In a mist generator a pump sends 200 ml a minute of dilute hydrogen peroxide from a tank to a chamber above it, where about 33 ml a minute leaves as mist. This part holds the liquid 35 mm deep in the chamber, returns the surplus, and lets the chamber drain when the pump stops. Heights are from the tank's inner floor. It passes a 20 mm grommet in the tank's neck at 316 mm, and a 20 mm bore in the chamber's polypropylene floor, which reaches from 365 to 383 mm. A blower can put the chamber under 0.005 bar, and a probe reads the tank's level. No mist may escape through the pipe into the tank's air space. 600 a year are needed.

The rim of a standpipe sets the level with nothing to adjust. Polypropylene pipe resists the liquid and can be welded to the chamber's floor, so it is sawn from 20 mm stock with a 2 mm wall.

The rim stands 35 mm above the chamber floor, at 418 mm. The foot ends 6 mm above the tank's floor. That makes 412 mm.

Liquid over the foot seals the pipe against mist, but the blower's 0.005 bar can press it down by 51 mm. The seal is therefore sure only while the tank's level is above 57 mm; below that, mist can escape into the tank. The pipe alone doesn't meet this need, and a longer one can't, as its foot is already close to the tank's floor. The control's designer is therefore asked to stop the mist and the blower when the probe reads 60 mm, which leaves 3 mm in hand. The price is that the tank's last 60 mm are never misted.

One 1.5 mm hole through the wall, 3 mm above the chamber floor, empties the chamber. Under 32 mm of liquid it passes roughly 50 ml a minute. With the mist that is 83 ml of the pump's 200, so the level still reaches the rim. Draining takes about half an hour and leaves a film some 2 mm deep. The pipe is therefore welded to the floor's underside, as a bead on top would run into the hole.

The part in FreeCAD (millimetres):

```python
"""Overflow pipe. Its rim sets the liquid's depth in the chamber; when the pump stops, the chamber drains through the weep hole.
Liquid over its foot keeps mist out of the tank, provided that the control stops the mist and the blower at a tank level of 60 mm.
The pipe stands upright with its foot on z = 0, which is 6 mm above the tank's inner floor; names that end in _Z are heights above the ground."""

import FreeCAD as App
import Part
from FreeCAD import Vector

PLATE_T = 5
TANK_SHELF_Z = 355
MIST_SHELF_Z = 729
TRAY_Z = TANK_SHELF_Z + PLATE_T
TRAY_T = 2
TANK_Z = TRAY_Z + TRAY_T
TANK_WALL = 4
DIP_CLEAR = 6
POT_Z = MIST_SHELF_Z + PLATE_T
FLOOR_T = 11
POT_SPIGOT = 4
OVERFLOW_D, OVERFLOW_WALL, LIQUID_DEPTH, WEEP_D = 20, 2, 35, 1.5


def ring(d, bore, h):
    return Part.makeCylinder(d / 2, h).cut(Part.makeCylinder(bore / 2, h))


DIP_Z = TANK_Z + TANK_WALL + DIP_CLEAR
POOL_Z = POT_Z + FLOOR_T + POT_SPIGOT
OVERFLOW_L = POOL_Z + LIQUID_DEPTH - DIP_Z
WEEP_HOLE = Vector(0, 0, OVERFLOW_L - LIQUID_DEPTH + 3)  # so close above the chamber's floor that the weld goes on the floor's underside

part = ring(OVERFLOW_D, OVERFLOW_D - 2 * OVERFLOW_WALL, OVERFLOW_L)
# from the pipe's axis out through the front wall only
part = part.cut(Part.makeCylinder(WEEP_D / 2, OVERFLOW_D, WEEP_HOLE, Vector(0, -1, 0)))

result = part
Part.show(result)
```
